- Job: carry two castors below and control electronics above, in the front bay of a 300 kg driverless tugger.
- Datum: robot's centreline x = 0; inner face of the front end wall y = 0, y running into the robot; z up from the floor, right-handed.
- Side walls stand at x = ±341. In each, a row of seven upright air slots, 6 wide, runs from y = 52 to 181 and from z = 98 to 150. A tow mechanism begins at y = 240; from z = 239 up, its cart sensor and the tongue that holds it reach out to y = 186.
- Castor plates, 104 × 84, have their tops at z = 128 and centres at x = ±225, y = 100. Four M8 screws each, on 80 (x) × 60 (y). The wheels trail by 35 mm.
- On top, M4 screws: computer at (−195, 112), 182 × 90; rail at (200, 110), two screws 164 apart in x; fan feet at x = ±319, y = 64 and 168.
- Circuit board, M3: x = −75, 0, 75; y = 45 and 165.
- Worst load: the drive wheels hang over a hole and the robot rocks on two diagonal castors, 1,500 N each.
- Dry indoor air; 120 a year.

Castors push up from below and electronics screw down from above, so one flat plate with threads of its own serves both. I laser-cut its outline from 10 mm S235, then drill and tap the holes; the M3 and M4 cores, 2.5 and 3.3 mm, are too small for the laser in this thickness. There are no loose nuts to hold inside a closed bay.

It fills the 682 mm between the walls and is 205 mm deep, which covers both castor plates and stays 35 mm clear of the tow mechanism. Three straight edges can be welded to the end and side walls. Along the side walls the weld keeps to the 52 mm before the air slots and the 24 mm behind them.

Taking only the end wall's support and a strip 200 mm wide, one castor that trails inward gives 1,500 × 135 / (200 × 10² / 6) = 61 MPa. That is well below the 235 MPa yield, and the side walls help further. The 10 mm also gives the M8 screws more than one diameter of thread.

Eight M8, ten M4 and six M3 holes make up the pattern.

CAD program (build123d, mm):

```python
"""Front shelf.

Origin on the floor under the drive axle; x and z are the brief's, and the brief's y = 0 lies at y = -590 here.
"""

import math
from build123d import *

Z = Vector(0, 0, 1)
BOTH = (-1, 1)


def seats(points, way):
    """Places of screws or holes whose heads look along way."""
    return [Plane(origin=p, z_dir=way).location for p in points]


def corners(dx, dy, z, x=0, y=0):
    return [(x + i * dx / 2, y + j * dy / 2, z) for i in BOTH for j in BOTH]


def circle_of(count, d, z, start=0):
    turns = [math.radians(start + 360 * k / count) for k in range(count)]
    return [(d / 2 * math.cos(a), d / 2 * math.sin(a), z) for a in turns]


def within(frames, places):
    return [frame * place for frame in frames for place in places]


COVER_T = 2
WALL_T = 5
FRAME_T = 6
HALF_W = 346
HALF_L = 596
INNER_W = HALF_W - WALL_T
SHELF_Z, SHELF_T, SHELF_Y = 128, 10, 385  # underside, thickness and free edge of the castor shelves
CASTORS = [Pos(*p) for p in corners(450, 980, 0)]
CASTOR_SCREWS = seats(corners(80, 60, SHELF_Z - WALL_T), -Z)
EQUIP_Z = SHELF_Z + SHELF_T
EAR_T = 3
COMPUTER, COMPUTER_SCREWS = Pos(-195, -478, EQUIP_Z), seats(corners(182, 90, EAR_T), Z)
BOARD_LIFT = 10
BOARD = Pos(0, -485, EQUIP_Z + BOARD_LIFT)
BOARD_HOLES = [(x, s * 60, 0) for x in (-75, 0, 75) for s in BOTH]
DIN_RAIL, DIN_SCREWS = Pos(200, -480, EQUIP_Z), seats(circle_of(2, 164, 1), Z)
FANS = [Pos(s * 306, -474, EQUIP_Z) * Rot(0, 0, 90 - 90 * s) for s in BOTH]
FAN_FOOT_SCREWS = seats([(13, s * 52, COVER_T) for s in BOTH], Z)
FRONT_M4 = within([COMPUTER], COMPUTER_SCREWS) + within([DIN_RAIL], DIN_SCREWS) + within(FANS, FAN_FOOT_SCREWS)


def block(x, y, z, mode=Mode.ADD):
    """A box between two values of x, of y and of z."""
    with Locations(tuple((a + b) / 2 for a, b in (x, y, z))):
        Box(*(abs(b - a) for a, b in (x, y, z)), mode=mode)


def holes(places, d, depth):
    with Locations(*places):
        Hole(d / 2, depth)


def span(half):
    return -half, half


end = -1
m4 = FRONT_M4
m3 = within([BOARD], seats(BOARD_HOLES, Z))

with BuildPart() as shelf:
    block(span(INNER_W), (end * SHELF_Y, end * (HALF_L - FRAME_T)), (SHELF_Z, EQUIP_Z))
    holes(within(CASTORS, CASTOR_SCREWS), 8, 15)
    holes(m4, 4, 15)
    if m3:
        holes(m3, 3, 25)

result = shelf.part
```
